- This bar sets how far one leg of a child's exoskeleton stands from the middle. One end is fixed in the leg's carrier; the other slides in a beam behind the back.
- Datum: the floor of the carrier's socket. The socket is 24 mm fore-aft × 22 mm high, 19 mm deep, with 3.1 mm corner radii. Two M5 screws come through its floor, 6 mm before and behind the centre.
- Beam: a channel 24.06 mm wide, open below. Two vertical M6 screws, 28 mm apart, clamp the bar up against its roof.
- Travel is 50 mm: the nearer screw stands 37 to 87 mm from the datum, and the beam's end 23 to 73 mm.
- At the narrowest setting, the product's middle is 145 mm away, and the opposite bar comes as close.
- Load: 84 N m of twist about its length from the hip's brake, and 20 N m of bending from a handle.
- 120 a year.

The bar has to slide, clamp and carry twist, so a solid rectangle suits it better than a tube. I mill it from 7075 flat bar and hard anodise it against wear in the channel.

It measures 23.94 × 21.94 mm, a sliding fit in socket and channel. Its long edges have 3 mm chamfers to clear the socket's round corners. At 129 mm long it still has 56 mm in the beam at the widest setting, and stops 16 mm short of the middle at the narrowest.

A 6.6 mm slot lets both clamp screws stay in place over the whole travel, and its ends are the stops: 28 + 50 mm, less the screws' play, gives 77.4 mm between end centres. The slot leaves two rails of about 8.7 × 22 mm. If each takes half of the 84 N m, the shear is about 100 MPa, before the small loss to the chamfers. The seated end has two M5 threads, 13 mm deep.

The model, in build123d:

```python
"""Width bar."""

import math
from build123d import *

LEG_Y = 155  # from the middle to the plane of the telescopes
WIDTH_RANGE = (-15, 35)
CARRIER_WIDTH = 28
WIDTH_BAR, WIDTH_BAR_AT, WIDTH_BAR_LENGTH, WIDTH_BAR_SEAT, WIDTH_BAR_EDGE = (24, 22), (147, 65), 129, 19, 3
WIDTH_BAR_SCREWS, WIDTH_CLAMPS = (141, 153), (80, 108)
PITCH = {2.5: 0.45, 3: 0.5, 4: 0.7, 5: 0.8, 6: 1, 8: 1.25}
CLEARANCE = {2.5: 2.9, 3: 3.4, 4: 4.5, 5: 5.5, 6: 6.6, 8: 9}


def facing(way, *points):
    """Places whose Z looks that way."""
    return [Plane(origin=point, z_dir=way).location for point in points]


def broken(profile):
    """Corner points of a lathe profile; a third number chamfers that corner."""
    points = []
    for before, here, after in zip(profile[-1:] + profile[:-1], profile, profile[1:] + profile[:1]):
        corner = Vector(here[:2])
        for other in (before, after) if len(here) > 2 else ():
            points.append(tuple(corner + (Vector(other[:2]) - corner).normalized() * here[2])[:2])
        if len(here) == 2:
            points.append(here)
    return points


def lathe(profile):
    """The face to revolve about Z, from (radius, z) corners."""
    return Face(Wire.make_polygon([(r, 0, z) for r, z in broken(profile)]))


def cut_round(places, profile):
    with Locations(*places):
        add(Solid.revolve(lathe(profile), 360, Axis.Z), mode=Mode.SUBTRACT)


def tapped(places, d, depth):
    """Blind threads; the tap drill goes three pitches further."""
    core, floor = (d - PITCH[d]) / 2, -depth - 3 * PITCH[d]
    cut_round(places, [(0, 0), (d / 2, 0), (d / 2, -depth), (core, -depth), (core, floor), (0, floor - core * math.tan(math.radians(20)))])


def level(part, z):
    """The largest flat face at that height."""
    return max((face for face in part.faces().filter_by(Plane.XY) if abs(face.center().Z - z) < 1e-4), key=lambda face: face.area)


CARRIER_SEAT = CARRIER_WIDTH / 2 - WIDTH_BAR_SEAT
WIDTH_BAR_FOOT = LEG_Y - CARRIER_SEAT  # from the middle

first, last = WIDTH_BAR_FOOT - WIDTH_CLAMPS[1] + WIDTH_RANGE[0] + 0.3, WIDTH_BAR_FOOT - WIDTH_CLAMPS[0] + WIDTH_RANGE[1] - 0.3
with BuildPart() as bar:
    with Locations((0, -WIDTH_BAR_LENGTH / 2, 0)):
        Box(WIDTH_BAR[0] - 0.06, WIDTH_BAR_LENGTH, WIDTH_BAR[1] - 0.06)
    for face in bar.faces().filter_by(Plane.XY):
        chamfer(level(bar, face.center().Z).edges(), WIDTH_BAR_EDGE)  # clear of the socket's round corners
    with BuildSketch():
        with Locations((0, -(first + last) / 2)):
            SlotCenterToCenter(last - first, CLEARANCE[6], rotation=90)
    extrude(amount=WIDTH_BAR[1], both=True, mode=Mode.SUBTRACT)
    tapped(facing((0, 1, 0), *[(x - WIDTH_BAR_AT[0], 0, 0) for x in WIDTH_BAR_SCREWS]), 5, 13)

result = bar.part
```
